- Two of these, bolted face to face, form the sprocket that drives a rubber track. The joint plane is the track's middle and the datum.
- Track: its inner face runs at 78 mm radius and its cords at 82 mm. Its lugs stand every 51.5 mm along the cords. They are 18 mm wide across the track and 12 mm high, and taper from 20 mm at the root to 10 mm at the tip.
- Hub: a 50 mm seat through both halves, and a 90 mm flange that bears 24 mm from the joint plane.
- Five M5 bolts on a 70 mm circle clamp both halves to the flange.
- Torque: 65 Nm at peak for the pair. Mud, grit and water; no lubrication.
- 160 a year.

At 82 mm radius one turn of the cords is 515 mm, so the sprocket needs ten pockets. Splitting it at the middle lets a plain cutter sink each pocket from the joint face, and the closed outer rims then carry the belt on both sides of the lugs.

The pockets are 24 mm in diameter and 11 mm deep in each half. Together they are 22 mm wide, 2 mm more than the lug on each side. They reach 15 mm below the rim, so a 12 mm lug doesn't bottom.

I mill the half from acetal plate, which runs against wet rubber without grease or rust. The bolts load it lightly: 65 / 0.035 / 5 = 370 N each. An 8 mm deep ring is cut from the outer face to save mass. It starts at 46 mm radius, just outside the hub's flange, and leaves 5 mm of floor behind the pockets.

CAD program (FreeCAD, mm):

```python
"""Sprocket half."""

from math import cos, radians, sin
import FreeCAD as App
import Part
from FreeCAD import Vector


def polar(r, angle, centre=(0, 0)):
    return (centre[0] + r * cos(radians(angle)), centre[1] + r * sin(radians(angle)))


def ring(d, count, first=0):
    return [polar(d / 2, first + 360 * k / count) for k in range(count)]


LEAD_IN = 0.5
CLEAR = {3: 3.4, 4: 4.5, 5: 5.5, 6: 6.6, 8: 9, 10: 10.5}
SPROCKET_R = 78
GROOVE_W = 22
SPROCKET_HALF_W, SPROCKET_POCKETS, HUB_D, HUB_BOLTS = 24, 10, 50, ring(70, 5, 90)
ORIGIN = [(0, 0)]


def boss(d, z0, z1, points=ORIGIN):
    return [Part.makeCylinder(d / 2, abs(z1 - z0), Vector(x, y, min(z0, z1))) for x, y in points]


def sink(d, depth, z, points=ORIGIN):
    """90 degree cones, d across at the face z; a positive depth goes toward +z."""
    return [
        Part.makeCone(d / 2, d / 2 - abs(depth), abs(depth), Vector(x, y, z), Vector(0, 0, depth))
        for x, y in points
    ]


def seat(shape, d, z0, z1, points=ORIGIN):
    """Bores with a lead-in at z0."""
    shape = shape.cut(boss(d, z0, z1, points))
    return shape.cut(sink(d + 2 * LEAD_IN, 2 * LEAD_IN * (1 if z1 > z0 else -1), z0, points))


half = Part.makeCylinder(SPROCKET_R, SPROCKET_HALF_W)
half = half.cut(boss(24, 0, GROOVE_W / 2, ring(2 * SPROCKET_R - 6, SPROCKET_POCKETS)))

base = Vector(0, 0, SPROCKET_HALF_W - 8)
groove = Part.makeCylinder(SPROCKET_R - 9, 8, base).cut(Part.makeCylinder(46, 8, base))
half = half.cut(groove)

half = seat(half, HUB_D, SPROCKET_HALF_W, 0)
half = half.cut(boss(CLEAR[5], 0, SPROCKET_HALF_W, HUB_BOLTS))

result = half.removeSplitter()
Part.show(result)
```
